In a seated exhibition robot, two servos side by side pitch the trunk, and this part carries both on the turning hub of the waist. From the hub's flat face (32.5 mm across, 10 mm pilot standing 1.8 mm proud, four M2.5 threads on a 22 mm circle), their common shaft axis lies 48.75 mm up. Each case is 33.5 mm wide and 44 mm long along the shaft, centred 36 mm either side of the hub, and has M2.5 threads in both flanks 12.75 mm above the hub face, 8 mm either side of its own middle. The outputs screw to a rigid yoke whose width strays by 0.3 mm, and which must slip over both. Together they push with up to 6.4 N m. A stop with 8 mm pads hangs between the cases and needs a face fore and aft, 17 mm from the centre and 12 mm up, that bears 100 N. Five a year.

Both cases present flat flanks in line, so one straight channel holds them: 2 mm 5052 sheet, laser-cut, bent twice and anodised. It is 116 mm long, flush with the outer ends of the servos, and 33.9 mm wide inside. The 0.2 mm a side lets the cases in, and the screws draw the cheeks onto them.

The screw holes are slots that give each servo 0.5 mm either way along the shaft. Pushed together, the servos let the yoke pass; then they slide out to its cheeks and are tightened. The torque loads the slots crosswise, so it doesn't rely on friction: 3.2 N m per servo over 33.9 mm is 94 N a flank, shared by two screws.

The cheeks stand 17.25 mm high and run on between the servos, where they give the stop's pads their faces. The hub nearly fills the width of the channel, so it backs the web almost out to the cheek that presses down. The other cheek lifts with 2 x 94 = 188 N, and there the web spans 8 mm from the screw heads: 1.5 N m on a strip 20 mm wide, as far as two heads reach, is 113 MPa, below the 160 MPa at which 5052-H32 yields. A 10.2 mm hole centres it on the pilot.

The model, in CadQuery:

```python
"""Waist cradle. A channel along x that carries the twin pitch servos on the waist hub. They stand pushed together in their slots while the
yoke goes on, and slide out to its cheeks before they are tightened."""

import cadquery as cq

LARGE = dict(width=33.5, tail=44.75, depth=44, circle=22, side_rows=(-4, -36), side_pitch=16)
CLEAR = {2: 2.2, 2.5: 2.7, 3: 3.4, 4: 4.5, 6: 6.6}
SHEET = 2
BEND_R = 2
CHEEK_PLAY = 0.2
SERVO_FLOAT = 0.5  # each way along its shaft, in slots, so that each servo can meet its cheek of the yoke
PILOT_HOLE = 10.2
WAIST_Y = 36


def channel(inside, length, height):
    """A U of sheet along x, with the top corners of its cheeks rounded."""
    space = (
        cq.Workplane("XY", origin=(0, 0, SHEET))
        .box(length, inside, height, centered=(True, True, False))
        .edges("|X and <Z").fillet(BEND_R)
    )
    return (
        cq.Workplane("XY")
        .box(length, inside + 2 * SHEET, height, centered=(True, True, False))
        .edges("|X and <Z").fillet(BEND_R + SHEET)
        .edges("|Y and >Z").fillet(2.5)
        .cut(space)
    )


row = SHEET + BEND_R + LARGE["tail"] + LARGE["side_rows"][1]
holes = [(s * WAIST_Y + k * LARGE["side_pitch"] / 2, row) for s in (-1, 1) for k in (-1, 1)]
end = WAIST_Y + LARGE["depth"] / 2

slots = (
    cq.Workplane("XZ")
    .pushPoints(holes)
    .slot2D(2 * SERVO_FLOAT + CLEAR[2.5], CLEAR[2.5])
    .extrude(100, both=True)
)
web_holes = (
    cq.Workplane("XY")
    .circle(PILOT_HOLE / 2)
    .polarArray(LARGE["circle"] / 2, 45, 360, 4)
    .circle(CLEAR[2.5] / 2)
    .extrude(SHEET)
)
cradle = channel(LARGE["width"] + 2 * CHEEK_PLAY, 2 * end, row + 4.5).cut(slots).cut(web_holes)

result = cradle
```
